Design the moving stem of a hand valve that vents a cryopump with nitrogen. It must hold 1e-8 mbar when shut and let no air in past the stem when open.

Datum is the seat in the stainless 304 body; heights run up from it. Below the seat is a reamed 5 mm throat, its mouth widened to 5.7 mm. Above it the bore is 7.8 mm for 2 mm, then 8 mm up to 14.1 mm height, from where a cone widens it to 9 mm at 15 mm. The nitrogen inlet, 4 mm wide, enters at 3 mm. An M10 x 1 thread runs from 18 to 30 mm. There a nut closes the body; its hole is 6.2 mm and its top is at 33 mm.

The knob has a 6 mm bore, 16 mm deep, starting at 38 mm when shut, and an M4 set screw at 51 mm. People tighten such valves hard. No zinc may face the vacuum. Temperature: up to 80 °C. Yearly: 300.

Turned from aluminium bronze, the needle will not gall in the stainless thread as a stainless one could, and unlike brass it brings no zinc into the vacuum.

An O-ring does the sealing. The 4.9 mm tip carries a 3.5 x 1 mm ring, which the throat squeezes by a quarter. A 6.6 mm metal shoulder lands on the seat as a stop, so a strong hand cannot crush the ring.

Higher up, a 7.9 mm land carries a 5.6 x 1.5 mm ring, squeezed by 20% in the 8 mm bore. It sits 8.5 mm above the seat and stays in that bore over the whole lift, so air cannot follow the stem.

The M10 collar ends 4 mm below the nut. That gives four turns, lifts the 3.2 mm tip clear of the throat, and stops the needle from being screwed out. The 5.95 mm stem has a milled flat, 16 mm long, for the knob's screw.

The part in build123d (millimetres):

```python
"""Needle. The O-ring on its tip seals in the reamed throat; the metal shoulder is only the stop.

Heights here run up from the lower end of the valve body, so the seat is at z = 47.
"""

from build123d import *

SLIP = 0.1
RUN = 0.05
EDGE = 0.5
SEAT_WIDTH = 1.35
VENT_L = 77
VENT_ROOM = 8
VENT_SEAT = 47
VENT_THREAD = 12
NEEDLE_M = 10
NEEDLE_D, NEEDLE_GROOVE, NEEDLE_RING, NEEDLE_LIFT, NEEDLE_TOP = 6, 55.5, 5.6, 4, 101
VENT_THROAT = 5
NEEDLE_WAIST = 6.6
TIP_L = 3.2
TIP_GROOVE = 45.3
TIP_RING = 3.5
TIP_CORD = 1
KNOB_SOCKET = 16
KNOB_FLAT = 2.5
CENTRE = [(0, 0)]


def boss(d, z0, z1, at=CENTRE, mode=Mode.ADD):
    with Locations(*[(x, y, (z0 + z1) / 2) for x, y in at]):
        Cylinder(d / 2, abs(z1 - z0), mode=mode)


def block(xs, ys, zs, mode=Mode.ADD):
    with Locations(tuple(sum(ends) / 2 for ends in (xs, ys, zs))):
        Box(*[abs(b - a) for a, b in (xs, ys, zs)], mode=mode)


def across(width):
    return -width / 2, width / 2


def revolved(section, mode=Mode.ADD):
    revolve(Face(Wire.make_polygon([(d / 2, 0, z) for d, z in section])), Axis.Z, mode=mode)


def groove(inner, outer, z0, z1):
    revolved([(inner, z0), (outer, z0), (outer, z1), (inner, z1)], Mode.SUBTRACT)


def rim(d, z):
    return [e for e in edges().filter_by(GeomType.CIRCLE) if abs(2 * e.radius - d) < 0.01 and (e.arc_center - Vector(0, 0, z)).length < 0.01]


def bevel(d, z, size=EDGE):
    chamfer(rim(d, z), size)


shoulder = VENT_L - NEEDLE_LIFT
with BuildPart() as part:
    boss(VENT_THROAT - SLIP, VENT_SEAT - TIP_L, VENT_SEAT)
    groove(TIP_RING, VENT_THROAT, *(TIP_GROOVE + side for side in across(SEAT_WIDTH * TIP_CORD)))
    boss(NEEDLE_WAIST, VENT_SEAT, shoulder)
    boss(VENT_ROOM - SLIP, NEEDLE_GROOVE - 3, shoulder)
    groove(NEEDLE_RING, VENT_ROOM, NEEDLE_GROOVE - 1, NEEDLE_GROOVE + 1)
    boss(NEEDLE_M, VENT_L - VENT_THREAD + 2, shoulder)
    bevel(NEEDLE_M, VENT_L - VENT_THREAD + 2, 0.7)
    boss(NEEDLE_D - RUN, shoulder, NEEDLE_TOP)
    block((KNOB_FLAT, NEEDLE_D), across(NEEDLE_D), (NEEDLE_TOP - KNOB_SOCKET, NEEDLE_TOP), Mode.SUBTRACT)

result = part.part
```
